We need the lowest plate of a four-rotor cargo drone; 400 a year. Datum: the rotors' centre, nose toward −y, everything mirrored in x (mm).

On top stand:
- arm roots, M5 countersunk bolts at (56.8, −115.6), (29.6, −102.9), (87.7, 63.1), (63.5, 45.5)
- 8 mm posts, M4 countersunk, at (18.7, −97.9), (53.8, 38.4), (29, −288), (33, −238), (41, 115), (19, 269)
- speed controllers, M3, at x 48 and 82, y −57 and −27.5
- a circuit board, M3, at (37, −223), (37, −191)
- 3 mm camera cheeks with 8 mm tabs at (20.5, −274), (20.5, −252).

Motor leads plug in at x ±32, y −67 to −17, and fingers must reach them from below. Cargo hangs on two 25 mm straps at y ±150, pulling 170 N in all. Each arm brings 25 N m. The underside rides 1 mm above gravel, so no head may protrude. Live 29.6 V electronics sit just above.

The plate ties many fixed points together, carries the cargo and must not conduct. Phenolic laminate insulates, and a router cuts every outline and window from sheet without tooling.

The bolt heads settle the thickness. An M5 countersink down to a 5.1 mm hole is 3.05 mm deep, so it would cut right through 3 mm sheet. In 4 mm it leaves 0.95 mm of straight hole. The 5.1 mm holes are close, so the arms can hardly shift. All heads sink flush from below.

Each strap passes through two slots, 5 × 28 mm, at x ±44. A slot carries 170 / 4 = 43 N, with 9.5 mm of plate left on its inner side. A window 76 × 68 mm opens under the motor plugs, and further windows take out weight between the fixings.

The cheek tabs need square-ended seats, which a round cutter can't leave. Small reliefs at the corners of each mortise solve that, with 0.05 mm of play along the tab.

CAD program (CadQuery, mm):

```python
"""Bottom plate."""

import math
import cadquery as cq

MOTOR_X, MOTOR_Y = 345, 250
FRONT_SWEEP, REAR_SWEEP = 25, 36
CLEAR = {3: 3.4, 4: 4.5}  # ISO 273 clearance holes
SINK = 2.24  # ISO 10642 head, in thread diameters
FIT = 0.1
PLATE_T = 4
ROOT_BOLTS, ROOT_HOLE = (318, 348), 5.1  # M5 in close holes
ROOT_STANDOFF_AT = 360
NOSE = [(20, -285, 4), (24, -294, 4), (35, -294, 5)]
BOTTOM_OUTLINE = NOSE + [(36, -252, 10), (55, -233, 8), (58, -160, 20), (86, -135, 8), (108, -94, 10), (108, 30, 20), (98, 62, 20),
                         (80, 92, 20), (55, 110, 15), (55, 175, 40), (60, 218, 20), (38, 284, 12)]
SLOT_R = 4
BOTTOM_SLOTS = [(0, -276, -240, 24), (0, -228, -184, 58), (0, -176, -128, 64), (80, -98, -77, 36), (0, -72, -4, 76), (64, -2, 22, 36),
                (0, 20, 46, 54), (0, 62, 106, 84), (0, 126, 186, 64), (0, 194, 258, 68), (0, 264, 276, 20)]
STRAP_AT, STRAP_SLOT = (44, 150), (5, 28)  # two 25 mm cargo straps, fore and aft of the rotors' centre
LONG_STANDOFFS = [(29, -288), (33, -238), (41, 115), (19, 269)]
CAMERA_W = 38
CHEEK_T = 3
CHEEK_X = (CAMERA_W + CHEEK_T) / 2
TAB_L = 8
BOTTOM_TABS = (-274, -252)
TAB_PLAY = 0.05
DOG_BONE_D = 2.6
REGULATOR_Y = -207
REGULATOR_HOLES = (74, 32)
ESC_SCREWS = 34
ESC_X, ESC_Y = 65, {-1: -57, 1: -27.5}  # front, rear


def both_sides(points):
    return [(side * p[0], *p[1:]) for p in points for side in ((1, -1) if p[0] else (1,))]


def square(width, length=None, y=0):
    return both_sides([(width / 2, y + end * (length or width) / 2) for end in (-1, 1)])


def arm_points(distance):
    """Points on the four arms, at a distance from the motor towards the root."""
    points = []
    for end, angle in ((-1, FRONT_SWEEP), (1, REAR_SWEEP)):
        sweep = math.radians(angle)
        points.append((MOTOR_X - distance * math.cos(sweep), end * (MOTOR_Y - distance * math.sin(sweep))))
    return both_sides(points)


BOLT_HOLES = [p for s in ROOT_BOLTS for p in arm_points(s)]
ROOT_STANDOFFS = arm_points(ROOT_STANDOFF_AT)
ESC_HOLES = both_sides([(ESC_X + s * ESC_SCREWS / 2, y) for y in ESC_Y.values() for s in (-1, 1)])
REGULATOR_SCREWS = square(*REGULATOR_HOLES, y=REGULATOR_Y)


def outline(half):
    corners = half + [(-x, y, r) for x, y, r in reversed(half)]
    body = cq.Workplane("XY").polyline([(x, y) for x, y, _ in corners]).close().extrude(PLATE_T)
    for x, y, r in corners:
        body = body.edges(cq.selectors.NearestToPointSelector((x, y, PLATE_T / 2))).fillet(r)
    return body


def slot(x, y0, y1, width):
    radius = max(SLOT_R, min(min(width, y1 - y0) / 2 - 1.5, 6))
    return (
        cq.Workplane("XY")
        .center(x, (y0 + y1) / 2)
        .rect(width, y1 - y0)
        .extrude(PLATE_T)
        .edges("|Z")
        .fillet(radius)
    )


def mortise(x, y):
    """Square-ended, with a dog-bone at each corner."""
    width, length = CHEEK_T + 2 * FIT, TAB_L + TAB_PLAY
    middle = cq.Workplane("XY").center(x, y).rect(width, length - DOG_BONE_D).extrude(PLATE_T)
    ends = (
        cq.Workplane("XY")
        .center(x, y)
        .rarray(1, length - DOG_BONE_D, 1, 2)
        .slot2D(width + DOG_BONE_D, DOG_BONE_D)
        .extrude(PLATE_T)
    )
    return middle.union(ends)


def sunk_holes(body, points, thread, diameter=None):
    """Clearance holes, countersunk from below."""
    below = cq.Workplane(cq.Plane(origin=(0, 0, 0), xDir=(1, 0, 0), normal=(0, 0, -1)))
    return (
        body.copyWorkplane(below)
        .pushPoints([(x, -y) for x, y in points])  # y is reversed seen from below
        .cskHole(diameter or CLEAR[thread], SINK * thread, 90)
    )


plate = outline(BOTTOM_OUTLINE)
for row in both_sides(BOTTOM_SLOTS):
    plate = plate.cut(slot(*row))

strap_slots = (
    cq.Workplane("XY")
    .rarray(2 * STRAP_AT[0], 2 * STRAP_AT[1], 2, 2)
    .slot2D(STRAP_SLOT[1], STRAP_SLOT[0], 90)
    .extrude(PLATE_T)
)
plate = plate.cut(strap_slots)

for x, y in both_sides([(CHEEK_X, y) for y in BOTTOM_TABS]):
    plate = plate.cut(mortise(x, y))

plate = sunk_holes(plate, BOLT_HOLES, 5, ROOT_HOLE)
plate = sunk_holes(plate, both_sides(LONG_STANDOFFS) + ROOT_STANDOFFS, 4)
plate = sunk_holes(plate, ESC_HOLES + REGULATOR_SCREWS, 3)

result = plate
```
